Before its nuts are tightened, a cold plate has to be hooked to the processor's socket by hand at each corner. This part does that at one corner; 4,000 a year.

From the stud's axis on the frame's top, x outward and y toward the frame's end:
- Bearing: a 1.5 mm groove along y at x = -8.5, axis at z = 0.8, in a plastic retainer 13.2 mm wide. Clicks come from 0.5 mm pips on both its sides. Stops let the part lean outward from 21° to 51° from upright.
- The frame ends at y = 6.
- Hook: reaches over a point at x = -8.9, y = 10, z = -6.2, and is open outward. Released, the part must stand at least 3 mm further outward. The hook can pull with 55 N and must not be able to open the catch.
- Nut: 8.4 mm across at its top, which can rise to z = 19.5. The driver needs free access when the hook is engaged.

Hook, hinge, handle and click spring can all be one bent wire: spring-hard 301 stainless, 1.2 mm thick, which turns freely in the groove.

Outside the frame's end a crank 7 mm long carries the toe. It is set so that at 51° it stands 3° past plumb. The hook's pull can only draw it back to plumb, where the toe is still under the hook. The 30° swing moves the toe 3.5 mm outward to release it.

The legs are 14.4 mm apart between centres, so they just span the retainer and spring over its pips. The leg on the toe's side ends 1.5 mm above the axle's centre line and can give way. The top bar is 24 mm from the axle and passes 0.8 mm over the raised nut; locked, it lies 10 mm outward of the stud, clear of the driver.

The highest stress is where the axle leaves the frame: 55 N × 4 mm / 0.17 mm³ = 1,300 MPa, of about 1,350. That is close, and needs a load test. Bends are 1.8 mm or more in radius, 1.5 wire diameters.

CAD program (FreeCAD, mm):

```python
"""Right bail."""

from math import cos, radians, sin, sqrt
import FreeCAD as App
import Part
from FreeCAD import Vector

CHAMFER = 0.3
WIRE_D = 1.2
BAIL_W = 14.4
BAIL_H = 24
BAIL_R = 3.5
LOCKED = 51
KNEE_R = 1.8
TOE_Y = 10.6
CRANK_L, CRANK_Y, PAST_CENTRE, LEG_END = 7, 7.6, 3, 1.5  # the crank swings the toe under the hook of the socket's bolster plate, and past centre


def bail_path(hand):
    """The wire's centre line about its pivot, the Y axis, with the legs upright: toe, crank, axle, leg, top bar, free leg. hand is the side of the toe."""
    crank, leg = radians(LOCKED - PAST_CENTRE), BAIL_W / 2
    x, z = CRANK_L * sin(crank), -CRANK_L * cos(crank)
    corners = [(x, TOE_Y, z), (x, CRANK_Y, z), (0, CRANK_Y, 0), (0, -leg, 0), (0, -leg, BAIL_H), (0, leg, BAIL_H), (0, leg, LEG_END)]
    points = [Vector(x, hand * y, z) for x, y, z in corners]
    edges, start = [], points[0]
    # every corner is a right angle, so each bend begins and ends one radius from it
    for before, corner, after, r in zip(points, points[1:], points[2:], [KNEE_R, KNEE_R, KNEE_R, BAIL_R, BAIL_R]):
        back = (before - corner).normalize() * r
        ahead = (after - corner).normalize() * r
        middle = corner + (back + ahead) * (1 - 1 / sqrt(2))
        edges.append(Part.LineSegment(start, corner + back).toShape())
        edges.append(Part.Arc(corner + back, middle, corner + ahead).toShape())
        start = corner + ahead
    edges.append(Part.LineSegment(start, points[-1]).toShape())
    return Part.Wire(edges)


hand = 1

path = bail_path(hand)
toe = path.Edges[0].Vertexes[0].Point
profile = Part.Wire(Part.Circle(toe, Vector(0, -1, 0), WIRE_D / 2).toShape())
bail = path.makePipeShell([profile], True, False)
ends = [face for face in bail.Faces if isinstance(face.Surface, Part.Plane)]
bail = bail.makeChamfer(CHAMFER, [edge for face in ends for edge in face.Edges])

result = bail
Part.show(result)
```
